One carrier for a robot's power electronics, to be built and tested on the bench and then fixed to the inside of the hull's metal side wall, which is the heat sink. 100 a year.

Datum: the middle of the wall's four M3 screw holes at (±28.5, ±22.5); x to the front, y up.

- Motor driver: heat sink 70 x 54 at the centre, with M3 threads at those same four points. Thermal tape holds it on the carrier until the wall screws are in.
- Converter board: 44 x 52, centred at (63.5, 0), holes at (45.5, ±22) and (81.5, ±22). It stands 5 mm off the wall and sheds 3.5 W, through a soft thermal pad, 40 x 28 x 3.5, that is squeezed under its converters.
- Brake resistor: 14 x 49 at x = -68, M3 holes at (-78.7, 19.85) and (-57.3, -19.85). It can take 26 J in one stop.
- Cover: on M3 posts at (-43, 0) and (91, 0).

Motors limit the room to x = ±104; floor and roof limit it to y = -50 to 40. The back must lie flat on the wall.

Heat has to get from three devices into the wall, so the carrier is a flat aluminium plate with its whole back against it. It is 5052, 2 mm thick, laser cut and tumbled. It stays uncoated, since a coating would only hinder the heat.

At 185 x 62 mm, shifted 7.5 mm to the front, it reaches under all three devices and ends 4 mm inside the room at the front. It weighs about 60 g and takes up some 55 J per degree, so a stop of 26 J warms it by half a degree.

Nothing may stand out behind. The resistor and the cover's posts therefore go on self-clinching studs with flush heads, in 3 mm holes, and the converter board on clinched standoffs in 4.2 mm holes. The resistor's stud at x = -78.7 sets the plate's rear edge: it is 6.3 mm away, and the usual minimum for an M3 stud is 5.6 mm. With 1 mm less plate at the rear it would be 5.3 mm, 0.3 mm too little, and the edge might bulge when the stud is pressed in. The four wall screws pass through 3.4 mm holes into the driver's heat sink and clamp sink, plate and wall together, just where most of the heat arises.

CAD program (OpenSCAD, mm):

```openscad
// Electronics plate. It leads the heat of driver, converters and brake resistor into the wall; its studs and standoffs lie flush behind.

$fn = 96;

CLEAR = 3.4;  // M3
STUD = [3, 8];  // self-clinching, with a flush head: thread, length
BOX_SCREWS = [for (i = [-1, 1], j = [-1, 1]) [i * 28.5, j * 22.5]];
PLATE = [185, 62, 3];  // length, width, corner radius
PLATE_X = 7.5;  // leaves 6.3 from the resistor's rear stud to the edge; an M3 stud needs 5.6
PLATE_T = 2;
POWER_AT = [63.5, 0];
POWER_HOLES = [for (i = [-1, 1], j = [-1, 1]) [i * 18, j * 22]];
POWER_POST = [4.2, 5];  // self-clinching standoff: diameter, length
RESISTOR_X = -68;
RESISTOR_HOLES = [for (s = [-1, 1]) [s * 10.7, s * -19.85]];
COVER = [150, 62];
COVER_X = 24;
COVER_POSTS = [for (s = [-1, 1]) [COVER_X + s * (COVER[0] / 2 - 8), 0]];
POWER_SCREWS = [for (p = POWER_HOLES) POWER_AT + p];
RESISTOR_STUDS = [for (p = RESISTOR_HOLES) [RESISTOR_X + p[0], p[1]]];

module rounded_rectangle(length, width, radius) {
    offset(r = radius)
        square([length - 2 * radius, width - 2 * radius], center = true);
}

module holes(points, diameter) {
    for (p = points)
        translate(p)
            circle(d = diameter);
}

module plate() {
    linear_extrude(height = PLATE_T)
        difference() {
            translate([PLATE_X, 0])
                rounded_rectangle(PLATE[0], PLATE[1], PLATE[2]);
            holes(BOX_SCREWS, CLEAR);
            holes(POWER_SCREWS, POWER_POST[0]);
            holes(concat(COVER_POSTS, RESISTOR_STUDS), STUD[0]);
        }
}

plate();
```
